Design the cover over the electronics at the front of a delivery robot, between the cargo lid and the front cap. From the lidar's axis at the frame's ledge, x forward and z up, M4 threads lie at x = −126 and 4, y = ±255; the opening round it is 462 mm wide and ends at x = 80 with 45 mm corners, and the side panels and front cap that form it go on after the cover, and the lid's frame ends at x = −164. The lidar's seat, 104 mm across, stands up through the middle, and a separate collar 129 mm across lands at z = 107.5; an M16 stop switch, 30 mm deep, belongs at (39, 112) and an M8 flag stud at (−103, 205). At y = 0 the lid's lever and link, 12 mm wide together, swing through the rear wall up to z = 63. People slap the switch and lean on the cover, in sun, frost and jets of water; each unit under it is sealed by itself; 300 a year.

One moulded ASA shell, 3.5 mm thick, replaces a joint at each fitting, and every joint on top would leak. A skirt with 1° of draft fills the opening with about 1 mm of gap at its eave. At its foot only 0.3 mm is left to the lid's frame, so the cover is pushed forward in its 5 mm screw holes before the screws are tightened. From its eave the shell rises in sloping faces to a 132 mm crown, so water runs off and the form is stiff without ribs.

The crown has a 113 mm hole, which passes the lidar's 104 mm seat and leaves a land for the collar.

The switch and the flag each stand on a raised cone with a level top. The cones give a flat seat on a sloping face and spread a slap into the shell. The switch's holds a 16.2 mm hole and the flag's a 9 mm one.

A small cowl at the rear makes room for the lid's lever. Its slot is 15 mm wide at the top, 1.5 mm clear a side and 1.1 mm at its rounded top corners. It lets jets in, which the sealed units below withstand. Flanges 3 mm thick carry the four screws outside the skirt. They measure 528 mm across and lie under the side panels, so the cover goes on before panels and front cap, and comes off only after them.

CAD program (CadQuery, mm):

```python
"""Hood. The brief's origin, on the lidar's axis at the frame's ledge, lies at (286, 0, 608.5) here."""

import math
import cadquery as cq

BOTH = (1, -1)
CLEAR = {3: 3.4, 4: 4.5, 5: 5.5, 6: 6.6, 8: 9, 10: 10.5}  # ISO 273
WALL_TOP = 608.5
LEDGE_Y = 266
LEDGE_SCREW_Y = 255
WALL, DRAFT, FINE_DRAFT, GAP = 3.5, 1, 0.6, 0.5
TOP_Z = 650
OPEN_X, OPEN_Y, OPEN_R = {1: 366, -1: 374}, 231, {1: 45, -1: 15}
OPEN_X, OPEN_R = OPEN_X[1], OPEN_R[1]
HOOD_X, HOOD_TOP, HOOD_R, COWL_R, SLOT_HALF, SLOT_TOP = 122, 716, 66, 28, 7.5, 674
HOOD_SCREWS_X = (160, 290)
STOP_AT, STOP_PAD_R = (325, 112, 702), (26, 19)  # on the hood, to the left of the turret and ahead of it
LIDAR_X = 286
COLLAR_R = (64.5, 55)
FLAG_FOOT = (183, 205, 668)
RIM_T = 3
PANEL_HOLE = 16.2


def tan(angle):
    return math.tan(math.radians(angle))


def face_plane(point, normal, inset):
    return cq.Plane(cq.Vector(point) - cq.Vector(normal).normalized() * inset, (0, 1, 0), normal)


def cone(foot, r1, r2, height):
    return cq.Workplane(obj=cq.Solid.makeCone(r1, r2, height, cq.Vector(*foot), cq.Vector(0, 0, 1)))


def hole(at, diameter, depth):
    return cq.Workplane("XY", origin=at).circle(diameter / 2).extrude(-depth)


def hood_body(inset):
    """The hood as a solid, inset from its skin: a skirt with draft, then a rise to the turret."""
    def plan(z, grow):
        back, front = HOOD_X + GAP * 2 + inset - grow, OPEN_X - GAP * 2 - inset + grow
        return (
            cq.Sketch()
            .rect(front - back, 2 * (OPEN_Y - GAP * 2 - inset + grow))
            .vertices(">X").fillet(OPEN_R - GAP - inset + grow).reset()
            .vertices("<X").fillet(12 - inset + grow).reset()
            .moved(cq.Location(((back + front) / 2, 0, z)))
        )

    foot, eave = WALL_TOP - (inset > 0), TOP_Z - 0.65 * inset
    crown = (
        cq.Sketch()
        .rect(2 * HOOD_R - 4 * inset / 3, 2 * HOOD_R - inset)
        .vertices().fillet(HOOD_R - 2 - inset).reset()
        .moved(cq.Location((LIDAR_X - inset / 3, 0, HOOD_TOP - inset)))
    )
    cowl = (
        cq.Workplane("YZ", origin=(HOOD_X + 2 + inset, 0, TOP_Z - 2))
        .circle(COWL_R + 2 - inset)
        .extrude(70)
        .cut(
            cq.Workplane(face_plane((HOOD_X + 2.5, 0, TOP_Z), (-1, 0, tan(10)), inset))
            .rect(300, 300)
            .extrude(100)
        )
    )
    return (
        cq.Workplane("XY")
        .placeSketch(plan(foot, (eave - foot) * tan(DRAFT)), plan(eave, 0), crown)
        .loft(ruled=True)
        .union(cowl)
        .union(cone((FLAG_FOOT[0], FLAG_FOOT[1], TOP_Z - 8),
                    19 - inset, 14 - inset, FLAG_FOOT[2] - inset - TOP_Z + 8))
        .union(cone((STOP_AT[0], STOP_AT[1], TOP_Z),
                    STOP_PAD_R[0] - inset, STOP_PAD_R[1] - inset, STOP_AT[2] - inset - TOP_Z))
    )


def hood_slot():
    """The lid's lever swings through it."""
    notch = (
        cq.Sketch()
        .trapezoid(2 * (SLOT_HALF + 100 * tan(FINE_DRAFT)), 100, 90 - FINE_DRAFT)
        .vertices().fillet(4).reset()
    )
    return cq.Workplane("YZ", origin=(HOOD_X - 8, 0, SLOT_TOP - 50)).placeSketch(notch).extrude(24)


rim = (
    cq.Workplane("XY", origin=(sum(HOOD_SCREWS_X) / 2, 0, WALL_TOP))
    .rect(HOOD_SCREWS_X[1] - HOOD_SCREWS_X[0] + 24, 2 * (LEDGE_Y - 2))
    .extrude(RIM_T)
    .edges("|Z").fillet(8)
)
screw_holes = (
    cq.Workplane("XY", origin=(0, 0, WALL_TOP + RIM_T))
    .pushPoints([(x, s * LEDGE_SCREW_Y) for x in HOOD_SCREWS_X for s in BOTH])
    .circle(2.5)
    .extrude(-RIM_T)
)

hood = (
    hood_body(0)
    .union(rim)
    .cut(hood_body(WALL))
    .cut(hood_slot())
    .cut(hole((LIDAR_X, 0, HOOD_TOP), 2 * (COLLAR_R[0] - 8), WALL + 1))
    .cut(hole(FLAG_FOOT, CLEAR[8], WALL + 1))
    .cut(hole(STOP_AT, PANEL_HOLE, WALL + 1))
    .cut(screw_holes)
)

result = hood
```
